A slim post carries the outer end of a robot's beam. This part joins the post's lower end to a bought levelling foot.

Datum: centre of the post's lower end, z up.
- Post: square steel tube, 57.15 mm outside, wall 3.175 mm.
- Foot: M20 stud on the post's axis, reaching up to z = +40 mm. The height is set by turning the stud, then locked from below by an M20 nut, 30 mm across flats and 18 mm high.
- Load: 2 kN downward, from the carriage, half the beam and the post.
- Room: 90 mm square, down to z = −40 mm.
- Wet floors and knocks from pallet trucks; painted with the post.
- Yearly need: 200.

The part has to be a nut and a foot plate at once, so I make it one thick square of S235 that welds to the tube. At 70 mm square it stands 6.4 mm out all round the 57.15 mm tube, which gives the weld a ledge.

The thickness of 19.05 mm gives the M20 thread almost one diameter of engagement. It also keeps bending low. Taken as a strip across the tube, 2,000 N × 54 mm / 4 on the 50 mm left beside the hole gives 9 MPa.

The hole goes right through, so the stud can rise into the tube. Corners are rounded to 10 mm for shins and trucks. The blank is laser-cut and tumbled. The thread is cut after welding, so heat cannot distort it.

CAD program (FreeCAD, mm):

```python
"""Post base. Its underside lies on z = 0 here; the brief's datum, the post's lower end, is its top face at z = SLAB."""

import FreeCAD as App
import Part
from FreeCAD import Vector

SLAB = 19.05
POST_NUT_W = 70

base = Part.makeBox(POST_NUT_W, POST_NUT_W, SLAB, Vector(-POST_NUT_W / 2, -POST_NUT_W / 2, 0))
base = base.makeFillet(10, [e for e in base.Edges if e.BoundBox.ZLength > SLAB / 2])
base = base.cut(Part.makeCylinder(20 / 2, SLAB))  # M20 for the levelling foot

result = base
Part.show(result)
```
